This is the middle length of a track for a 245 kg carrier with 120 mm wheels, 36 mm wide, each loaded with up to 1,000 N as they roll. Sleepers stand every 1,750 mm; the part spans three bays, with its ends 3 mm short of the first and last sleepers' centres, and is held by one side through M8 screws at mid-height, 30 mm either side of each sleeper's centre. It is fixed at the second sleeper and must slide 8 mm each way at the others, on bushes with 16 mm necks, 3.6 mm long, and 22 mm flanges, as it warms from 20 to 70 °C. A brake grips it over a height of 60 mm, guide rollers run on its free side, with flanges that reach under it and each pull it up with as much as 1,100 N in a storm, and it lies outdoors; 600 a year.

A 60 × 30 × 3 hollow section stands on edge, sawn to 5,244 mm and galvanised. With 1,000 N midway between sleepers the moment is 1,000 × 1,750 / 4 = 437 N m. That gives 64 MPa and about 2.6 mm of sag. A roller's 1,100 N upward in a storm makes it 481 N m, 70 MPa and about 2.9 mm, against a yield of 235 MPa for S235 steel.

No screw draws the two side walls together, so tightening them can't crush the tube. The fixed pair clamps the wall that faces the supports; the others clamp their bushes, whose necks are 0.6 mm longer than that wall is thick and so leave it free to slide. They enter through larger holes in the other wall: 15 mm where the rail is fixed and 24 mm where a bush's flange has to pass.

The fixed pair of 9 mm holes lies 1,717 and 1,777 mm from one end. The other four places have lengthwise slots 16.4 mm wide, with 8 mm of travel each way. They run through both walls and lengthen the 24 mm holes to 32.4 mm, so that a screw's 13 mm head still passes where a sleeper stands off its place. The furthest is 3,470 mm from the fixed point and moves 3,470 × 12e-6 × 50 = 2.1 mm with heat. The rest of the slot takes up error in where the sleepers stand.

The part in build123d (millimetres):

```python
"""Rail."""

import math
from build123d import *

X, Y, Z = Vector(1, 0, 0), Vector(0, 1, 0), Vector(0, 0, 1)
SIDES = (-1, 1)
RAIL = (30, 60, 3)
CLEAR = {3: 3.4, 4: 4.5, 5: 5.5, 6: 6.6, 8: 9, 10: 11, 12: 13.5}
ACCESS = {6: 12, 8: 15, 10: 18}  # holes that pass a screw's head
ROW_PITCH = 7000
SLEEPER_PITCH = ROW_PITCH / 4
STATION_Y = 2700
SLEEPER_Y = [STATION_Y + k * SLEEPER_PITCH for k in range(-1, 5)]
RAIL_GAP = 6
RAIL_SLIDE = 8  # each way in a rail's slots: 2 for its growth from 20 to 70 C, the rest for the sleeper's place
RAIL_SLOT = 16.4
RAIL_WINDOW = 24
CHAIR_BOLTS = 60


def spot(origin, z=Z, x=None):
    """A place whose z axis points along z."""
    return Location(Plane(origin, x_dir=x, z_dir=z))


JOINT_Y = (SLEEPER_Y[1], SLEEPER_Y[-2])
RAIL_L = JOINT_Y[1] - JOINT_Y[0] - RAIL_GAP


def outline(plane, points, radius=0):
    with BuildSketch(plane) as sketch:
        Polygon(*points, align=None)
        if radius:
            fillet(sketch.vertices(), radius)
    return sketch.sketch


def pull(sketch, axis, start, end, mode=Mode.ADD):
    extrude(Pos(axis * start) * sketch, end - start, dir=axis, mode=mode)


def pins(d, length, points, axis=Z, mode=Mode.ADD):
    with Locations(*(spot(p, axis) for p in points)):
        Cylinder(d / 2, length, align=(Align.CENTER, Align.CENTER, Align.MIN), mode=mode)


def holes(d, depth, points, axis=Z):
    pins(d, depth, points, axis, Mode.SUBTRACT)


def slots(d, depth, points, run, axis=Z, centred=False):
    """Each reaches from its point along run, or as far each way."""
    run = Vector(run)
    for at in points:
        with BuildSketch(Plane(Vector(at) + run * (0 if centred else 0.5), x_dir=run, z_dir=axis)) as slot:
            SlotCenterToCenter(run.length * (2 if centred else 1), d)
        pull(slot.sketch, axis, 0, depth, Mode.SUBTRACT)


def sawn_tube(section, length, mitres=(0, 0)):
    """A length of hollow section along X from the origin, mitred in the XY plane."""
    w, h, wall = section
    with BuildSketch(Plane.YZ) as sketch:
        RectangleRounded(w, h, 2 * wall)
        RectangleRounded(w - 2 * wall, h - 2 * wall, wall, mode=Mode.SUBTRACT)
    pull(sketch.sketch, X, -w, length + w)
    a, b = (w * math.tan(math.radians(m)) for m in mitres)
    pull(outline(Plane.XY, [(-a, -w), (length - b, -w), (length + b, w), (a, w)]), Z, -h, h, Mode.INTERSECT)


def rail_bolts(length):
    """The places of a section's fixed screws, on its second sleeper, and of those on which it slides."""
    chairs = [[(x, 0, 0) for s in SIDES if 0 < (x := k * SLEEPER_PITCH - RAIL_GAP / 2 + s * CHAIR_BOLTS / 2) < length] for k in range(4)]
    return chairs.pop(1), sum(chairs, [])


def rail(length):
    """Begins at a joint, over a sleeper. Its fixed screws clamp the wall toward -y, the others their bushes; all come in through the other wall."""
    fixed, sliding = rail_bolts(length)
    sawn_tube(RAIL, length)
    holes(CLEAR[8], RAIL[0], fixed, -Y)
    holes(ACCESS[8], RAIL[0], fixed, Y)
    slots(RAIL_SLOT, RAIL[0], [(x, -RAIL[0] / 2, 0) for x, _, _ in sliding], X * RAIL_SLIDE, Y, centred=True)
    holes(RAIL_WINDOW, RAIL[0], sliding, Y)


with BuildPart() as section:
    rail(RAIL_L)

result = section.part
```
